All the looms in the robot's base run lengthwise above the electronics, and they need something to be tied to. That's this part.

Four M4 spacers, 8 mm across flats, carry it. They stand on the centreline at 350 and 100 mm either side of the middle, and their tops are 80 mm above the base plate. The electronics and their plugs reach 63 mm above that plate, partly under the bridge. The end covers leave 840 mm of length.

The bundle is up to 45 mm wide and must be tied at least every 60 mm. Expect a fitter to lean on it with 50 N between two spacers. It's dry and indoors; we build 150 a year.

A flat strip would do for the cables' weight but not for the fitter. At 1.5 mm thick and 50 mm wide it would sag about 17 mm under 50 N in the middle of a 250 mm span. Folding both edges down 12 mm overall raises the stiffness almost eighty times, and the sag falls to about 0.2 mm.

So it is a channel in 1.5 mm 5052 aluminium, which folds without cracking at an inside radius equal to its thickness. It is 780 mm long. The flanges end 69.5 mm above the base plate, which clears the plugs by 6.5 mm.

Two rows of 10 x 4 mm slots, 28 mm apart, take the ties. Sixteen in each row at 50 mm pitch meet the tying distance. Four 4.5 mm holes on the centreline take the spacers' screws. Everything is laser-cut in the flat, then folded twice.

CAD program (CadQuery, mm):

```python
"""Cable bridge. Runs the length of the base, over the units; the looms are tied through its slots. z = 0 is the web's underside, which lies on the spacers; the flanges reach 10.5 below it."""

import cadquery as cq

SHEET = 1.5
BRIDGE = (780, 50, 12)
TIE_PITCH = 50
TRAY_PILLARS = (-350, -100)
BASE_PILLARS = (100, 350)
CLEAR = {3: 3.4, 4: 4.5, 5: 5.5, 6: 6.6, 8: 9, 2.9: 3.2, 3.5: 4, 4.2: 4.5}


(long, wide, deep), t = BRIDGE, SHEET
bridge = (
    cq.Workplane("YZ")
    .moveTo(-wide / 2, t - deep)
    .lineTo(-wide / 2, -t)
    .tangentArcPoint((2 * t, 2 * t))
    .lineTo(wide / 2 - 2 * t, t)
    .tangentArcPoint((2 * t, -2 * t))
    .lineTo(wide / 2, t - deep)
    .lineTo(wide / 2 - t, t - deep)
    .lineTo(wide / 2 - t, -t)
    .tangentArcPoint((-t, t))
    .lineTo(-wide / 2 + 2 * t, 0)
    .tangentArcPoint((-t, -t))
    .lineTo(-wide / 2 + t, t - deep)
    .close()
    .extrude(long / 2, both=True)
)

slots = (
    cq.Workplane("XY")
    .rarray(TIE_PITCH, wide - 22, long // TIE_PITCH + 1, 2)
    .slot2D(10, 4)
    .extrude(t)
)
holes = (
    cq.Workplane("XY")
    .pushPoints([(x, 0) for x in TRAY_PILLARS + BASE_PILLARS])
    .circle(CLEAR[4] / 2)
    .extrude(t)
)

result = bridge.cut(slots).cut(holes)
```
